- Middle body of a small gearhead; it bolts to the customer's machine and joins the output bearing to the fixed ring gear. Heights run from the mounting face, positive toward the output.
- Machine: 56 H7 bore, 60 mm square face, four M5 on a 70 circle at 45°.
- Bearing ring, in front: 40 mm spigot 5 long, seated at 0; 53.5 mm step above it, 3.1 high, then a 55.5 mm shoulder; six M3 threads on a 48 circle from 30°; a 2 mm pin standing 2.2 out at radius 25, 75°.
- Ring gear, behind: face at -11, 40 mm spigot 5 long; six M3 screws on a 48 circle from 0°, reaching in 6.5; two 3 mm dowels on the same circle, standing out 3, at 15° and 195°.
- Both spigots are ground and sorted to 0.01 mm of play at most in an H6 bore, and each carries a 38 x 1 O-ring in a groove near its tip. They must share one axis and seal grease.
- Loads: 54 N m of torque, 1,093 N thrust, 732 N radial, 34 N m tilt at the front seat.
- Keep it light. 1,500 a year.

The two spigots need one axis, so a single 40 H6 bore runs right through. It is turned in one chucking with the front seat, pilot and mounting face.

A 0.5 mm fillet at the pilot's root would ride on a sharp-edged bore and hold the housing about 0.4 mm off the machine's face. So the root lies in an undercut, 0.5 deep and 1 wide, with a 0.4 mm fillet at its bottom. It is cut into the mounting face and not into the pilot, whose thin wall stays whole. The machine's bore needs no chamfer.

The body is A356 aluminium, gravity die cast and aged to T6. At 1,500 a year a metal mould gives the square flange and round collars directly. The flange's sides and back and the rear collar stay as cast, with 2° of draft.

The front recess is 53.6 mm wide and leaves a 1.2 mm collar under the 56 mm pilot. Six counterbores 3.5 deep leave 7.5 mm under the M3 heads. At 1.2 N m each screw pulls about 2 kN on 14.7 mm², or 136 MPa, so these screws can't be tightened as on steel. The ring gear's threads are 7.5 deep.

The dowels enter 3.1 mm holes: they can take torque but can't pull the ring gear off the bore's axis.

The part in build123d (millimetres):

```python
"""Housing. Gravity die casting with the square flange; the flange's sides, its back and the rear collar stay as cast.

z = 0 is the rear joint face, toward the ring gear; the mounting face, from which the brief measures, lies at z = 11.
"""

from math import radians, tan
from build123d import *

COLLAR_L, SQUARE_T = 3, 8
HOUSING_L = COLLAR_L + SQUARE_T + COLLAR_L
EDGE, LEAD = 0.5, 0.3  # outside chamfers and lead-ins
FIT = 0.02  # clearance of the 56 pilot in the machine's H7 bore, taken off the pilot
PITCH = {3: 0.5, 4: 0.7, 5: 0.8}
CLEAR = {3: 3.4, 4: 4.3}
POINT, MOUTH = 140, 0.2  # point of the carbide drills, chamfer of tapped holes
SPIGOT_D = 40  # the bore for the spigots is H6
STEP_D, STEP_L, STEP_PLAY = 53.5, 3, 0.1
BODY_PCD = 48
BODY_SCREW = 3
CBORE_D = 6
RING_SCREWS, SPLINE_SCREWS = (6, 30), (6, 0)  # count, first angle
HOUSING_CBORE = 3.5
HOUSING_TAP = 7.5
DOWEL_D = 3
DOWEL_HOLE = 3.3
DOWEL_PLAY = 0.1
SPLINE_DOWELS = (2, 15)  # these two carry the ring gear's torque if the joint slips
PILOT_D, SQUARE, MOUNT_PCD, MOUNT_HOLE, MOUNTS = 56, 60, 70, 5.5, (4, 45)
CORNER_D, CORNER_R, PILOT_FILLET, CAST_FILLET, DRAFT = 78.5, 3, 0.4, 0.8, 2
UNDERCUT = 0.5  # depth in the mounting face; sinks the pilot's root fillet clear of a sharp-edged bore
HOUSING_SEAT = HOUSING_L - STEP_L
PLUG_ANGLE = 75
PIN_R = 25
PIN_CLEAR = 2.3


def half_section(*corners):
    """Outline of a turned piece from corners (diameter, height), or (diameter, height, chamfer or fillet, size)."""
    with BuildSketch(Plane.XZ) as section:
        Polygon(*[(d / 2, z) for d, z, *_ in corners], align=None)
        for d, z, *edge in corners:
            if edge:
                edge[0](section.vertices().sort_by_distance((d / 2, z, 0))[0], edge[1])
    return section.sketch


def angles(pattern):
    count, first = pattern
    return [first + 360 * k / count for k in range(count)]


def on_circle(pcd, pattern, z, up=True):
    """Places on a bolt circle, in a face that looks up or down."""
    return [Rot(0, 0, a) * Pos(pcd / 2, 0, z) * Rot(0 if up else 180, 0, 0) for a in angles(pattern)]


def tip(d):
    """Length of a drill's point."""
    return d / 2 / tan(radians(POINT / 2))


def core(size):
    return size - PITCH[size]


def drill_depth(size, thread):
    return thread + 1.6 * PITCH[size]


def drilled_hole(*steps, sink=0):
    """Cuts a hole of steps (diameter, depth) that ends in the drill's point, with a 90 degree mouth of diameter sink."""
    z, corners = EDGE, [(0, EDGE)]
    if sink > steps[0][0]:
        z, corners = (steps[0][0] - sink) / 2, [*corners, (sink + 2 * EDGE, EDGE)]
    for d, depth in steps:
        corners += [(d, z), (d, z := -depth)]
    outline = Wire.make_polygon([(c / 2, 0, h) for c, h in [*corners, (0, z - tip(d))]])
    BasePartObject(Solid.revolve(Face(outline), 360, Axis.Z), mode=Mode.SUBTRACT)


def tapped_hole(size, thread, sink=0):
    drilled_hole((size, thread), (core(size), drill_depth(size, thread)), sink=sink or size + 2 * MOUTH)


def slip_hole():
    """Takes the free end of a dowel."""
    drilled_hole((DOWEL_D + DOWEL_PLAY, DOWEL_HOLE), sink=DOWEL_D + 2 * LEAD)


def screw_hole(counterbore, through):
    drilled_hole((CBORE_D, counterbore), (CLEAR[BODY_SCREW], through))


def square_outline(inset=0):
    """The square flange with its clipped and blended corners."""
    with BuildSketch() as outline:
        Rectangle(SQUARE - 2 * inset, SQUARE - 2 * inset)
        Circle(CORNER_D / 2 - inset, mode=Mode.INTERSECT)
        fillet(outline.vertices(), CORNER_R - inset)
    return outline.sketch


face, slope = COLLAR_L + SQUARE_T, tan(radians(DRAFT))
with BuildPart() as housing:
    loft([Pos(0, 0, COLLAR_L) * square_outline(SQUARE_T * slope), Pos(0, 0, face) * square_outline()])
    chamfer(housing.edges().group_by(Axis.Z)[-1], LEAD)
    chamfer(housing.edges().group_by(Axis.Z)[0], EDGE)
    revolve(half_section(
        (0, 0), (PILOT_D, 0), (PILOT_D + 2 * COLLAR_L * slope, COLLAR_L, fillet, CAST_FILLET), (PILOT_D + 2, COLLAR_L),
        (PILOT_D + 2, face), (PILOT_D - FIT, face), (PILOT_D - FIT, HOUSING_L, chamfer, LEAD), (0, HOUSING_L)), Axis.Z)
    revolve(half_section(  # the undercut at the pilot's root, with a 45 degree outer side
        (PILOT_D - FIT, face - UNDERCUT, fillet, PILOT_FILLET), (PILOT_D - FIT + 2 * UNDERCUT, face - UNDERCUT),
        (PILOT_D - FIT + 4 * UNDERCUT, face), (PILOT_D - FIT, face)), Axis.Z, mode=Mode.SUBTRACT)
    revolve(half_section(  # the bore for both spigots, and the seat of the bearing ring
        (0, 0), (SPIGOT_D + 2 * EDGE, 0), (SPIGOT_D, EDGE), (SPIGOT_D, HOUSING_SEAT, chamfer, EDGE), (STEP_D + STEP_PLAY, HOUSING_SEAT),
        (STEP_D + STEP_PLAY, HOUSING_L - LEAD), (STEP_D + STEP_PLAY + 2 * LEAD, HOUSING_L), (0, HOUSING_L)), Axis.Z, mode=Mode.SUBTRACT)
    with Locations(on_circle(MOUNT_PCD, MOUNTS, face)):
        drilled_hole((MOUNT_HOLE, HOUSING_L), sink=MOUNT_HOLE + 2 * MOUTH)
    with Locations(on_circle(BODY_PCD, RING_SCREWS, 0, up=False)):
        screw_hole(HOUSING_CBORE, HOUSING_SEAT)
    with Locations(on_circle(BODY_PCD, SPLINE_SCREWS, 0, up=False)):
        tapped_hole(BODY_SCREW, HOUSING_TAP)
    with Locations(on_circle(BODY_PCD, SPLINE_DOWELS, 0, up=False)):
        slip_hole()
    with Locations(on_circle(2 * PIN_R, (1, PLUG_ANGLE), HOUSING_SEAT)):
        drilled_hole((PIN_CLEAR, DOWEL_HOLE))

result = housing.part
```
